200,000 times a year, a toy quadcopter needs a lid over its electronics that also clamps its foam body and lets a finger work the power switch. With z from the floor and the origin at the rotor centre, the foam offers a shelf at z 29.1, to be pressed to 28.7, round an opening of 15 x 29 mm in a recess of 19.8 x 31.2 mm with 5.6 mm round corners at ±10.5, ±13; there end two 4 mm wide slots, which run across the opening, and 1.7 mm screws come up to z 25.4 through 3.7 mm seats in a frame, whose floor is at z 19.9. The switch's key, at 0, 3, tops out at z 24.7 and travels 0.25 mm, and the frame has a 2 x 1.6 mm slot at -6.8, -13, whereas a circuit board at z 22.8 covers the opposite place, and the lid must not go on backwards.

The lid has to clamp, cover and bend, so it is one polypropylene injection moulding with the button as a tongue in its plate.

A 0.7 mm slit frees a disc 4.4 mm in radius on a neck 5.8 mm wide. Tongue and neck are thinned from 1.2 to 0.9 mm from below, to bend more easily. A stem ends at z 25.0, 0.3 mm above the key, so the switch isn't held down at rest. The tongue dips 0.55 mm at the stem to work it.

Four corner posts reach down to the frame's seats. Their 1.35 mm pilots give the screws 5.5 mm of post, and the brim stops at z 28.7, so the foam is squeezed by a set amount.

A fin beside one post enters the frame's slot. Turned round, it lands on the board and lifts the cover by 5.3 mm, which leaves the screws no useful thread.

CAD program (build123d, mm):

```python
"""Top cover."""

import functools
import math
from build123d import *

WALL = 1
PLATE = 1.2
PLAY = 0.1
SCREW_CLEAR_D = 1.9
PILOT_D = 1.35
POST_X, POST_Y = 10.5, 13
POSTS = [(i * POST_X, j * POST_Y) for i in (-1, 1) for j in (-1, 1)]
LEDGE_Z = 28.7
DECK_Z = 20.5
SPIGOT_DEPTH = 0.6
CUP_DRAFT = 0.75
BORE_DRAFT = 0.55
CUP_LEAD = 0.3
BOARD_Z, BOARD_T = 22, 0.8
COVER_Z, COVER_W, COVER_L = 31, 14, 31
BRIM_W, BRIM_Z, RAIL_X, RAIL_W, RAIL_Z = 19.4, 29.9, 8.8, 1.3, 30.6
COVER_EDGE_R, LUG_D, LUG_Z, LUG_EDGE_R, WELL_D, WELL_DEPTH = 0.4, 5.2, 30.3, 0.5, 3.2, 0.7
POST_D, HOLLOW_W = 3.6, 13
FIN_AT, FIN_W, FIN_Z = (-6.8, -POST_Y), 1.6, 17.5  # turned round, the cover stands on this fin and the screws find no useful thread
BUTTON_R = 4.4
BUTTON_SLIT = 0.7
BUTTON_NECK_W = 5.8
SPRING_Y, SPRING_W, SPRING_L, SPRING_T = -1, 11.6, 13.6, 0.9  # the tongue and the plate at its root are thinned from below
SYMBOL_R, SYMBOL_W, SYMBOL_GAP, SYMBOL_DEPTH = 3.1, 0.8, 3.2, 0.2
STEM_Y, STEM_D, STEM_GAP = 3, 2.2, 0.3
BOARD_TOP_Z = BOARD_Z + BOARD_T
SWITCH_H = 1.4
KEY_H = 0.5
STANDING = (Align.CENTER, Align.CENTER, Align.MIN)


def slope(degrees):
    return math.tan(math.radians(degrees))


def level(z):
    return Plane.XY.offset(z)


@functools.cache
def make_top_cover():
    stem_z = BOARD_TOP_Z + SWITCH_H + KEY_H + STEM_GAP
    with BuildPart() as lug:
        with Locations((0, 0, LEDGE_Z)):
            Cylinder(LUG_D / 2, LUG_Z - LEDGE_Z, align=STANDING)
        fillet(lug.edges().group_by(Axis.Z)[-1], LUG_EDGE_R)
        with BuildSketch(Plane.XZ):
            foot, r = DECK_Z - SPIGOT_DEPTH, POST_D / 2
            Polygon((0, foot), (r - CUP_LEAD, foot), (r, foot + CUP_LEAD), (r + (LEDGE_Z - foot) * slope(CUP_DRAFT), LEDGE_Z), (0, LEDGE_Z), align=None)
        revolve(axis=Axis.Z)
    with BuildPart() as cover:
        # Plate on its brim, with a rail along each side
        with BuildSketch(Plane.XZ) as section:
            steps = [(COVER_W, COVER_Z), (BRIM_W, BRIM_Z)]
            for width, top in steps:
                with Locations((0, LEDGE_Z)):
                    Rectangle(width, top - LEDGE_Z, align=(Align.CENTER, Align.MIN))
            fillet([v for v in section.vertices() if any(abs(abs(v.X) - w / 2) + abs(v.Y - z) < 1e-6 for w, z in steps)], COVER_EDGE_R)
        extrude(amount=COVER_L / 2, both=True)
        with BuildSketch(Plane.XZ) as rails:
            with Locations((-RAIL_X, LEDGE_Z), (RAIL_X, LEDGE_Z)):
                Rectangle(RAIL_W, RAIL_Z - LEDGE_Z, align=(Align.CENTER, Align.MIN))
            fillet(rails.vertices().group_by(Axis.Y)[-1], COVER_EDGE_R)
        extrude(amount=POST_Y - WELL_D / 2, both=True)
        with BuildSketch(level(LEDGE_Z)):
            Rectangle(HOLLOW_W, COVER_L - PLATE)
        extrude(amount=COVER_Z - PLATE - LEDGE_Z, taper=30, mode=Mode.SUBTRACT)
        # Corner posts, each with a well in its lug
        with Locations(*POSTS):
            add(lug)
        with Locations(*[(x, y, LUG_Z) for x, y in POSTS]):
            Hole(WELL_D / 2, WELL_DEPTH)
        with Locations(*[(x, y, foot) for x, y in POSTS]):
            Cone(PILOT_D / 2, PILOT_D / 2 - (LEDGE_Z - foot) * slope(BORE_DRAFT), LEDGE_Z - foot, align=STANDING, mode=Mode.SUBTRACT)
            Cone(SCREW_CLEAR_D / 2, PILOT_D / 2 - PLAY, 2 * CUP_LEAD, align=STANDING, mode=Mode.SUBTRACT)
        # Button: a tongue freed by a slit, its symbol, and the stem that reaches the switch
        with BuildSketch(level(COVER_Z)):
            Circle(BUTTON_R + BUTTON_SLIT)
            Circle(BUTTON_R, mode=Mode.SUBTRACT)
            Rectangle(BUTTON_NECK_W, 2 * BUTTON_R, align=(Align.CENTER, Align.MAX), mode=Mode.SUBTRACT)
        extrude(amount=-PLATE, mode=Mode.SUBTRACT)
        with BuildSketch(level(COVER_Z - PLATE)):
            with Locations((0, SPRING_Y)):
                RectangleRounded(SPRING_W, SPRING_L, 2 * WALL)
        extrude(amount=PLATE - SPRING_T, mode=Mode.SUBTRACT)
        with BuildSketch(level(COVER_Z)):
            Circle(SYMBOL_R + SYMBOL_W / 2)
            Circle(SYMBOL_R - SYMBOL_W / 2, mode=Mode.SUBTRACT)
            Rectangle(SYMBOL_GAP, 2 * BUTTON_R, align=(Align.CENTER, Align.MAX), mode=Mode.SUBTRACT)
            with Locations((0, -SYMBOL_R / 2)):
                SlotCenterToCenter(SYMBOL_R, SYMBOL_W, rotation=90)
        extrude(amount=-SYMBOL_DEPTH, mode=Mode.SUBTRACT)
        with Locations((0, STEM_Y, stem_z)):
            Cone(STEM_D / 2 - PLAY, STEM_D / 2, COVER_Z - SPRING_T - stem_z, align=STANDING)
        # Clocking fin, webbed to its post
        with BuildSketch(level(FIN_Z)):
            with Locations(FIN_AT):
                Rectangle(FIN_W, WALL)
        extrude(amount=COVER_Z - PLATE - FIN_Z, taper=-BORE_DRAFT)
        with BuildSketch(level(DECK_Z + CUP_LEAD)):
            with Locations(FIN_AT):
                Rectangle(POST_X + FIN_AT[0] - POST_D / 3, WALL - PLAY, align=(Align.MAX, Align.CENTER))
        extrude(amount=LEDGE_Z - DECK_Z - CUP_LEAD, taper=-BORE_DRAFT)
    return cover.part


result = make_top_cover()
```
